Subject: hub for a toy's wheel, four on each toy, 800,000 a year.

Measure along the axle from its outer tip; inward is positive.

- The axle's end is round, 2.3 mm across, from the tip to 8.9, and knurled over most of that. Further in it grows to a hexagon of 2.5 across flats. The hub goes on with a small press and must stop at the right place by itself.
- A gear on the same axle ends at 9.75. The middle of its end face, up to 3.6 across, may carry a rough gate mark. The gear can move outward by 0.15.
- The soft tyre is 9.5 wide, from 7.3 to -2.2, with a bore of 27.2 mm. A groove in the middle of the bore, 0.8 deep and 1.6 wide at its floor, must find its match on the hub.

One wheel can carry 43 N, and 165 mN m passes through it when the toy's two axles are forced against each other. The toy is dropped from 850 mm, and the outside face is in full view.

The hub needs a long grip on a thin axle and a wide, light rim for the tyre. One ABS moulding does both.

The bore is 2.27 mm, 0.03 under the axle, and 9.1 mm deep. It is closed at the outer end: the hub bottoms on the axle's tip, which sets its place without a gauge, and the steel stays hidden under 1.9 mm of plastic.

The rim is about 27.5 mm across, so the 27.2 mm tyre goes on stretched. A rib 0.8 high fills the tyre's groove and keeps it from walking off. The tool parts on that rib and the gate is there too, so the tyre hides both marks.

A 1.3 mm web near the outer face joins rim and boss, with five ribs behind it for stiffness and five shallow ones in front as spokes. The boss ends 0.25 mm from the gear, and a pocket 4 mm across and 0.4 deep clears the gate mark.

The part in CadQuery (millimetres):

```python
"""Wheel hub. z runs outward along the axle from the axle's middle, so its outer tip is at z = 51.5."""

import math
import cadquery as cq

THIN_WALL = 1.3
DRAFT = 1
PRESS = 0.03  # a seat is this much under its knurled shaft
LEAD_IN = 0.3
TYRE_X = 44.2
TYRE_W = 9.5
RIM_R, RIM_X, BEAD_W, BEAD_H = 13.8, (43.2, 53.4), 1.6, 0.8
HUB_BOSS_R, HUB_BOSS_X = 3, 42
HUB_POCKET = 0.4  # clears the scar of the crown gear's gate
HUB_WEB_X, HUB_RIBS, HUB_RIB_T, HUB_CAP_R = (50.4, 51.7), 5, 1, 3.2
AXLE_L = 103
AXLE_END_D = 2.3


def slope(angle):
    return math.tan(math.radians(angle))


GATE_RELIEF_D = 4


def drafted(x0, x1, width, z0, z1, draft=DRAFT):
    """A prism that narrows from z0 toward z1."""
    inset = abs(z1 - z0) * slope(draft)
    return (
        cq.Workplane("XY", origin=((x0 + x1) / 2, 0, z0))
        .rect(x1 - x0, width)
        .workplane(offset=z1 - z0)
        .rect(x1 - x0 - 2 * inset, width - 2 * inset)
        .loft(ruled=True)
    )


def turned(profile):
    """A solid of revolution about z from (radius, z) corners."""
    return cq.Workplane("XZ").polyline(profile).close().revolve(360, (0, 0, 0), (0, 1, 0))


def bead(r):
    """The rib of the rim, or its groove in the tyre."""
    mid = TYRE_X + TYRE_W / 2
    return [(r, mid - BEAD_W / 2 - 0.3), (r + BEAD_H, mid - BEAD_W / 2), (r + BEAD_H, mid + BEAD_W / 2), (r, mid + BEAD_W / 2 + 0.3)]


(x0, x1), (web0, web1) = RIM_X, HUB_WEB_X
inner, lean = RIM_R - THIN_WALL, 0.08
part = turned([(0, HUB_BOSS_X), (HUB_BOSS_R - lean, HUB_BOSS_X), (HUB_BOSS_R + lean, web0), (inner - 2 * lean, web0), (inner, x0),
               (RIM_R - lean - 0.3, x0), (RIM_R - lean, x0 + 0.4), *bead(RIM_R), (RIM_R - lean, x1 - 0.4), (RIM_R - lean - 0.3, x1), (inner, x1),
               (inner - 0.6, web1), (HUB_CAP_R, web1), (HUB_CAP_R - 0.6, x1), (0, x1)])

inner_rib = drafted(HUB_BOSS_R - 0.8, inner + 0.4, HUB_RIB_T + 0.06, web0, web0 - 3.5)
outer_rib = drafted(HUB_CAP_R - 1.2, inner + 0.6, 2 * HUB_RIB_T, web1, web1 + 0.6, draft=20)
for k in range(HUB_RIBS):
    angle = k * 360 / HUB_RIBS
    part = part.union(inner_rib.rotate((0, 0, 0), (0, 0, 1), angle))
    part = part.union(outer_rib.rotate((0, 0, 0), (0, 0, 1), angle))

# The gate relief, then the axle's seat with a lead-in at its mouth
mouth = HUB_BOSS_X + HUB_POCKET
seat_r = (AXLE_END_D - PRESS) / 2
part = part.cut(turned([(0, HUB_BOSS_X), (GATE_RELIEF_D / 2, HUB_BOSS_X), (GATE_RELIEF_D / 2, mouth), (seat_r + 0.2, mouth),
                        (seat_r, mouth + LEAD_IN), (seat_r, AXLE_L / 2), (0, AXLE_L / 2)]))

result = part
```
